- Carries one end of a serving tray on a robot's column. Six a robot, 3,600 a year.
- Datum: the column's flat face, the tray's underside and their common middle.
- Column: 204 mm wide, with M5 threads 55 mm either side of the middle, 16 mm below the tray.
- Tray: 3 mm sheet, with slots for upright M5 screws 70 mm either side of the middle and 17 mm out from the column. These screws are turned from above, and nobody can hold a nut below.
- Load: a careless user may put all 20 kg at one end, so 200 N down, up to the bracket's tip.
- Room: at most 50 mm out from the column and 35 mm below the tray, to spare height for dishes beneath.
- Seen by guests; wiped daily.

A plain angle is all this needs: one leg on the column, one under the tray. It is laser-cut from 2 mm DC01 steel, bent once and powder coated.

Width gives the strength, since depth would cost dish height. At 180 mm wide, less two screw holes, the upright leg sees 200 × 44 / 113 = 78 MPa with 200 N on the tip of the 45 mm shelf.

The upright leg is 27 mm high. It reaches 11 mm below the column's screws and bears there when the tray pulls the top away. Each screw then takes 200 × 45 / 11 / 2 = 410 N, which is light for M5.

Sheet of 2 mm would hold only two and a half turns of an M5 thread. The shelf therefore has 6.4 mm holes for pressed-in nuts, and the tray is screwed down from above with one key. The corners are rounded to 8 mm, for hands and cloths.

The model, in build123d:

```python
"""Tray bracket."""

from build123d import *

SIDES = (-1, 1)
CLEAR = {3: 3.4, 4: 4.5, 5: 5.5, 6: 6.6, 8: 9, 10: 10.5}  # clearance holes by thread
BRACKET_T = 2
ANGLE_W, ANGLE_REACH, ANGLE_H, ANGLE_SCREW_X, ANGLE_SCREW_Z = 180, 45, 27, 55, -16  # brackets under the trays
TRAY_SCREW_X = 70
TRAY_SCREW_Y = 17
CLINCH_NUT_HOLE = 6.4


def folded(points, t):
    """The section of a strip that is bent along points to an inside radius of t; the points lie in the middle of the metal."""
    middle = [Vector(p) for p in points]
    lefts = [Vector(a.Y - b.Y, b.X - a.X).normalized() for a, b in zip(middle, middle[1:])]
    turns = list(zip([lefts[0], *lefts], [*lefts, lefts[-1]]))
    left, right = ([p + (m + n) * (side * t / 2 / (1 + m.dot(n))) for p, (m, n) in zip(middle, turns)] for side in (1, -1))
    with BuildSketch() as section:
        Polygon(*right, *reversed(left), align=None)
        for k in range(1, len(points) - 1):
            inner, outer = (left[k], right[k]) if lefts[k - 1].cross(lefts[k]).Z > 0 else (right[k], left[k])
            fillet(section.vertices().sort_by_distance(outer)[0], 2 * t)
            fillet(section.vertices().sort_by_distance(inner)[0], t)
    return section.sketch


def corners(builder, t):
    """The edges that run through a sheet of thickness t."""
    return builder.edges().filter_by(GeomType.LINE).filter_by(lambda e: abs(e.length - t) < 1e-3)


def through(places, d, plane=Plane.XY, depth=None):
    """Round holes square to the plane, right through or to a depth, as a solid to take away."""
    with BuildPart() as holes:
        with BuildSketch(plane):
            with Locations(*places):
                Circle(d / 2)
        extrude(amount=depth or 1000, both=depth is None)
    return holes.part


t = BRACKET_T
with BuildPart() as bracket:
    with BuildSketch(Plane.YZ):
        add(folded([(t / 2, -ANGLE_H), (t / 2, -t / 2), (ANGLE_REACH, -t / 2)], t))
    extrude(amount=ANGLE_W / 2, both=True)
    fillet(corners(bracket, t), 8)
    add(through([(i * ANGLE_SCREW_X, ANGLE_SCREW_Z) for i in SIDES], CLEAR[5], Plane.XZ), mode=Mode.SUBTRACT)
    add(through([(i * TRAY_SCREW_X, TRAY_SCREW_Y) for i in SIDES], CLINCH_NUT_HOLE), mode=Mode.SUBTRACT)

result = bracket.part
```
